- One half of a two-way outlet under a cyclone; it leads chips to one of two drums. Its twin leans the opposite way.
- Datum: centre of the flange's underside.
- Flange: 220.4 mm bore, with six M8 nuts on a 292 mm circle, each 18 mm across its rim and 8 mm high. Two of them stand 30° to either side of the branch's direction.
- At the free end a 229 mm hose is pushed on by 32 mm and held by a 12 mm band. It runs to an upright collar 345 mm to the side and 490 mm below.
- The hose's wire must make electrical contact here.
- Suction up to 3.6 kPa; dry chips.
- 800 a year.

Chips have to slide and not settle, so the tube leans 40° from vertical. Its floor then slopes at 50°.

It is 229 mm outside, to suit the hose, and 215 mm long on its axis. The twins meet in a mitre on the centre plane. Even at the crotch, the shortest place, 47 mm of round tube is left for the 32 mm cuff and its band.

The axis starts 20 mm behind the flange's centre. Started at the centre, the tube would run into the two nuts beside it. With the offset it clears them, and the pair still surrounds the 220.4 mm bore.

The load is light, so 1.2 mm DC01 will do. The blank is laser-cut with both mitres in its outline, rolled and seam-welded. Its edges are square to the sheet. With the inside edge set back evenly to clear the crotch, the twins would touch only there; toward the flange the gap between them would grow to about 2 mm, too wide for a sound weld in 1.2 mm sheet. So the mitre is cut to the tube's outside, which takes 1.4 mm more along the tube beside the flange. The twins' outer edges then stand an even 0.3 mm apart for the weld. After welding to flange and twin it is powder-coated, with a bare spot left for the hose's wire.

The model, in CadQuery:

```python
"""Chip branch, drawn upside down: z points down from the flange's underside."""

from math import cos, radians, sin
import cadquery as cq

SKIN = 1.2
ROOT_GAP = 0.3  # between the twins' outer edges, for the weld
CHIP_DUCT = 229
CHIP_BRANCH = (CHIP_DUCT, 40, -20, 215)  # diameter, splay, offset at the flange, length

size = CHIP_BRANCH

d, splay, offset, length = size
lean = radians(splay)

# The branch leaves its flange at z = 0 and leans toward +x.
axis = cq.Plane(origin=(offset, 0, 0), xDir=(0, 1, 0), normal=(sin(lean), 0, cos(lean)))
quadrant = (
    cq.Workplane("XY", origin=(ROOT_GAP / 2, 0, 0))
    .box(2 * length, 2 * length, 2 * length, centered=(False, True, False))
)
core = (
    cq.Workplane(axis)
    .workplane(offset=-length)
    .cylinder(2 * length, d / 2, centered=(True, True, False))
    .intersect(quadrant)
)
# The outside is cut to flange and mitre; the sheet lies inward of it, its edges square.
piece = core.faces("%CYLINDER").val().thicken(-SKIN)

result = cq.Workplane(obj=piece)
```
